Please design the long side member of a tracked robot's upper frame; we need 40 a year. Distances run rearward from the axis of the upright head tube, 48 mm in diameter, that the rail is welded to in front. At 681 mm it butts against a corner tube 60 mm high. A cross member, 60 high and 30 wide, meets its inner face at 136 mm, and a sleeve tube lies along that face from 541 mm.

M8 rivet nuts with 11 mm bodies go in from below at 375 and 405 mm, where the drive subframe hangs, and from above at 43 and 83 mm. Through both side walls we need two 10 mm holes, at 66 and 92 mm, and a 25 mm port at 194 mm, all centred 2 mm below mid-height. The rail carries 500 N anywhere, three times that on bumps, between supports at 0 and 581 mm. A moving track begins 56 mm outboard of the rail's centre. It works outdoors.

Stress hardly sets this section; the joints do. I take 60 × 30 × 2 mm tube in S355, sawn and drilled, so that the rail is flush with the corner tube and the cross member. Its 15 mm half width stays well inside the track.

The worst place is a rivet-nut hole in the bottom wall. A 1,500 N bump there gives about 200 N m, and with the hole taken out the section modulus is about 4,070 mm³, so 49 MPa. The 2 mm wall is there for the welds and the rivet nuts.

The front end is coped to 24 mm radius to fit round the head tube, and the rear end is square. Two 10 mm holes and a 25 mm port with broken rims also pass through both side walls, 2 mm below the middle. The rail is symmetrical across its width, so one piece serves left and right. Powder coat follows welding.

Without a drain, rain that gets in through the open side holes would stand 13.5 mm deep, up to the port's lower edge, on steel that the powder hardly reaches. So the bottom wall has an 8 mm hole near each end, at 110 and 620 mm. These holes are smaller than those for the rivet nuts, and a bump bends the rail less there.

The model, in OpenSCAD:

```openscad
// Side rail. x runs rearward, with the head tube's axis at x = -51; z = 0 is the rail's mid-height.

$fn = 96;
eps = 0.01;

SIDES = [1, -1];  // signs for pairs about a middle
RAIL_TUBE = [30, 60, 2, 4];  // width, height, wall, radius
RAIL_END = 630;
HOLE_DROP = -2;  // the holes in the rails lie under the middle
RAIL_HOLES = [15, 41];
RAIL_HOLE_D = 10;
RAIL_PORT = [143, 25];  // x, diameter
RAIL_TOP_HOLES = [-8, 32];
PORT_RIM = 28;
RAIL_DRAINS = [59, 569];  // in the bottom wall, near each end
RAIL_DRAIN_D = 8;
RIVET_NUT_D = 11;  // body, for thread 8
HEAD_Y = -51;
HEAD_D = 48;
HEAD_L = 70;
HANGER_Y = 339;
HANGER_PITCH = 30;

RAIL_START = HEAD_Y + 18;
HANGER_SCREWS = [for (k = SIDES) HANGER_Y + k * HANGER_PITCH / 2];

holes = concat(
    [for (x = RAIL_HOLES) [x, HOLE_DROP, RAIL_HOLE_D]],
    [[RAIL_PORT[0], HOLE_DROP, RAIL_PORT[1]]]
);
upright = [for (x = RAIL_TOP_HOLES) [x, RIVET_NUT_D]];
under = concat(
    [for (x = HANGER_SCREWS) [x, RIVET_NUT_D]],
    [for (x = RAIL_DRAINS) [x, RAIL_DRAIN_D]]
);

module rounded_rectangle(width, height, radius) {
    offset(r = radius)
        square([width - 2 * radius, height - 2 * radius], center = true);
}

// A sawn length along x.
module tube(section, start, end) {
    width = section[0];
    height = section[1];
    wall = section[2];
    radius = section[3];
    translate([start, 0, 0])
        rotate([90, 0, 90])
            linear_extrude(end - start)
                difference() {
                    rounded_rectangle(width, height, radius);
                    rounded_rectangle(width - 2 * wall, height - 2 * wall, radius - wall);
                }
}

// A tube with holes [x, z, diameter] through both side walls, and [x, diameter] through the top wall and the bottom wall.
module pierced(across = [], upright = [], under = []) {
    difference() {
        children();
        for (h = across)
            translate([h[0], 0, h[1]])
                rotate([90, 0, 0])
                    cylinder(d = h[2], h = 100, center = true);
        for (h = upright)
            translate([h[0], 0, 0])
                cylinder(d = h[1], h = 50);
        for (h = under)
            translate([h[0], 0, -50])
                cylinder(d = h[1], h = 50);
    }
}

difference() {
    pierced(holes, upright, under)
        tube(RAIL_TUBE, RAIL_START, RAIL_END);

    translate([HEAD_Y, 0, 0])
        cylinder(d = HEAD_D, h = 2 * HEAD_L, center = true);

    // 90 degree countersinks on the port
    for (s = SIDES)
        translate([RAIL_PORT[0], s * (RAIL_TUBE[0] / 2 + eps), HOLE_DROP])
            rotate([s * 90, 0, 0])
                cylinder(r1 = PORT_RIM / 2 + eps, r2 = 0, h = PORT_RIM / 2 + eps);
}
```
